This rib stands across the hull of a small bait boat, just behind the battery. Heights are below the deck rim, widths about the centre line. The hull inside is about 230 mm wide at 68 down. From there its bottom runs in almost flat, 69 to 71 down, to about 75 either side of centre, then falls steeply to the keel, 156 down. An equipment floor 6 thick, top at 60 down, ends against the rib with two tongues 30 wide, 55 either side of centre. A steel ballast bar 30 wide and 25 high runs through at 122.5 down. The battery, 94 high, stands ahead from 104 down, on a steel tray 6 thick that lies on the bar and is glued to the rib, and its leads cross over the rib. Its share of battery and steel is about 24 N, say 70 N when the boat is set down hard. Bilge water must pass. We build 30 a year.

The outline follows the hull's section, so a laser-cut plate suits it: the curve comes straight from the drawing. Marine plywood 6 mm thick, sealed, bonds to hull and floor. At the forward face the edge stays 0.15 mm off the hull for glue. The hull widens astern, so at the after face the gap grows to about 0.6 mm at the sides, and the glue must be one that fills it.

Two slots of 30.3 x 6.3 take the floor's tongues, and a 30.3 x 25.3 window takes the ballast bar; 0.3 mm of play lets everything slide together before gluing. The window's lower edge carries the steel: 70 N on 30 x 6 mm is 0.4 MPa.

A 16 mm circle cut at the keel lets bilge water through, and about 12.5 mm of wood remains between it and the window. The top is cut down to 34 below the rim over 195 mm, with 10 mm corners, which clears the leads. The sides run on up to the rim's level as ribs about 30 wide.

The model, in OpenSCAD:

```openscad
// Mid frame, lying flat: x runs to starboard, y up from the deck rim, and z aft from the forward face.

$fn = 96;

SIDES = [-1, 1];  // port, starboard

wall = 2.5;
glue_gap = 0.15;
half_beam = 157;
straight = 330;
waist_r = 2600;
waist_turn = 7.7;
bow_r = 1050;
sheer_z = 3;
keel_flat = 9;
chine_round = 14;
hull_lines = [  // y, sheer x, swell of the side, chine x and z, bilge x and z, garboard x and z, keel z
    [20, 139, 5, 121, -82, 62, -84, 22, -68, -75],
    [110, 139, 5, 122, -82, 62, -83, 22, -70, -76],
    [200, 139, 5, 123, -81, 62, -82, 22, -76, -84],
    [290, 139, 5, 123, -79, 64, -81, 22, -94, -107],
    [380, 139, 4, 123, -77, 58, -80, 24, -117, -139],
    [470, 136, 4, 122, -74, 56, -76, 28, -126, -156],
    [560, 129, 3, 116, -70, 56, -72, 29, -128, -159],
    [650, 118, 2, 102, -65, 55, -68, 29, -127, -157],
    [740, 101, 1, 81, -59, 46, -62, 21, -116, -150],
    [830, 79, 0, 57, -51, 32, -54, 14, -98, -129],
    [920, 48, 0, 33, -37, 22, -42, 12, -70, -90],
    [980, 25, 0, 21, -12, 18, -21, 12, -37, -46],
    [1040, 10, 0, 14, 50, 12, 41, 9, 32, 24],
];
hull_top = 70;
swell_at = 0.6;  // the side is fullest at the waterline, this share of the way from chine to sheer
ply = 6;
tenon_w = 30;
tenon_play = 0.3;
limber_d = 16;
frame_top = 0;
frame_wing = 18;
frame_cut_z = -34;
mid_frame_y = 524;
floor_z = -60;
floor_tenon_x = 55;
battery_z = -104;
ballast_w = 30;
ballast_h = 25;
battery_tray_t = 6;
ballast_z = battery_z - battery_tray_t - ballast_h / 2;
bow_centre = [half_beam - waist_r + (waist_r - bow_r) * cos(waist_turn), straight + (waist_r - bow_r) * sin(waist_turn)];
curve_steps = 24;  // facets in each span of the skin's curve

function unit(v) = v / norm(v);

// Half the width of the deck's plan at y, drawn in by inset.
function sheer_x(y, inset) =
    y <= straight ? half_beam - inset
    : y <= bow_centre[1] + (bow_r - inset) * sin(waist_turn)
        ? half_beam - waist_r + sqrt(pow(waist_r - inset, 2) - pow(y - straight, 2))
    : bow_centre[0] + sqrt(pow(bow_r - inset, 2) - pow(y - bow_centre[1], 2));

function rate(rows, i) = (rows[i + 1] - rows[i]) / (rows[i + 1][0] - rows[i][0]);

function slope(rows, i) =
    let (p = rate(rows, max(i - 1, 0)), q = rate(rows, min(i, len(rows) - 2)))
    [for (j = [0:len(p) - 1]) p[j] * q[j] > 0 ? 2 * p[j] * q[j] / (p[j] + q[j]) : 0];

// The row at y, on curves that pass through the given rows and never overshoot them.
function faired(rows, y) =
    let (
        k = min(max(len([for (r = rows) if (r[0] <= y) r]) - 1, 0), len(rows) - 2),
        h = rows[k + 1][0] - rows[k][0],
        t = (y - rows[k][0]) / h
    )
    (1 + 2 * t) * pow(1 - t, 2) * rows[k]
    + t * pow(1 - t, 2) * h * slope(rows, k)
    + t * t * (3 - 2 * t) * rows[k + 1]
    + t * t * (t - 1) * h * slope(rows, k + 1);

function hull_poles(y) =
    let (
        row = faired(hull_lines, y),
        top_x = row[1],
        swell = row[2],
        chine = [row[3], row[4]],
        bilge = [row[5], row[6]],
        garboard = [row[7], row[8]],
        keel = row[9],
        side = max(sheer_z - chine[1], 30),
        flare = max((top_x - chine[0]) / side, 0.12),
        waist = chine + [flare * side * swell_at + swell, side * swell_at],
        top = [waist[0] + (flare - swell / (side * (1 - swell_at))) * (hull_top - waist[1]), hull_top],
        above = chine + unit(waist - chine) * min(chine_round, side * swell_at / 2),
        beside = chine + unit(bilge - chine) * min(chine_round, norm(bilge - chine) / 2),
        flat = min(keel_flat, 0.65 * garboard[0])
    )
    [top, waist, above, chine, beside, bilge, garboard, [flat, keel], [flat / 4, keel], [0, keel]];

// Starboard half of a station, from the top to the keel, w under the skin.
function hull_half(y, w) =
    let (
        here = hull_poles(y),
        ahead = hull_poles(y + 1),
        last = len(here) - 1,
        legs = [for (i = [0:last - 1])
            let (
                way = unit(here[i + 1] - here[i]),
                inward = [way[1], -way[0]],
                drift = ahead[i] + ahead[i + 1] - here[i] - here[i + 1]
            )
            [inward, w * norm([1, 0.45 * (inward * drift)])]],
        half = [for (i = [0:last])
            let (a = legs[max(i - 1, 0)], b = legs[min(i, last - 1)])
            here[i] + (a[0] + b[0]) / (1 + a[0] * b[0]) * (a[1] + b[1]) / 2],
        top = half[1] + (half[0] - half[1]) * (hull_top - half[1][1]) / (half[0][1] - half[1][1])
    )
    [for (i = [0:last]) i == 0 ? top : half[i]];

// Points on the smooth quadratic curve that the poles of a half section pull into shape.
function skin(half) =
    let (spans = len(half) - 2)
    concat(
        [half[0]],
        [for (k = [0:spans - 1])
            let (
                a = k == 0 ? half[0] : (half[k] + half[k + 1]) / 2,
                b = half[k + 1],
                c = k == spans - 1 ? half[k + 2] : (half[k + 1] + half[k + 2]) / 2
            )
            for (i = [1:curve_steps])
                let (t = i / curve_steps)
                pow(1 - t, 2) * a + 2 * t * (1 - t) * b + t * t * c]
    );

// The whole section, starboard side down to the keel and port side back up.
module station(half) {
    starboard = skin(half);
    port = [for (i = [len(starboard) - 2:-1:0]) [-starboard[i][0], starboard[i][1]]];
    polygon(concat(starboard, port));
}

module rounded_rectangle(width, height, r) {
    offset(r = r)
        square([width - 2 * r, height - 2 * r], center = true);
}

// The hull's section at y, cut down in the middle to cut_z, with a limber hole at the keel.
module frame_sketch(y, cut_z, cut_half) {
    half = hull_half(y, wall + glue_gap);
    difference() {
        station(half);
        translate([-200, frame_top])
            square([400, 200]);
        translate([0, cut_z + 100])
            rounded_rectangle(2 * cut_half, 200, 10);
        translate([0, half[len(half) - 1][1]])
            circle(d = limber_d);
    }
}

module ballast_window() {
    translate([0, ballast_z])
        square([ballast_w + tenon_play, ballast_h + tenon_play], center = true);
}

linear_extrude(height = ply)
    difference() {
        frame_sketch(mid_frame_y, frame_cut_z, sheer_x(mid_frame_y, 34) - frame_wing);
        for (s = SIDES)
            translate([s * floor_tenon_x, floor_z - ply / 2])
                square([tenon_w + tenon_play, ply + tenon_play], center = true);
        ballast_window();
    }
```
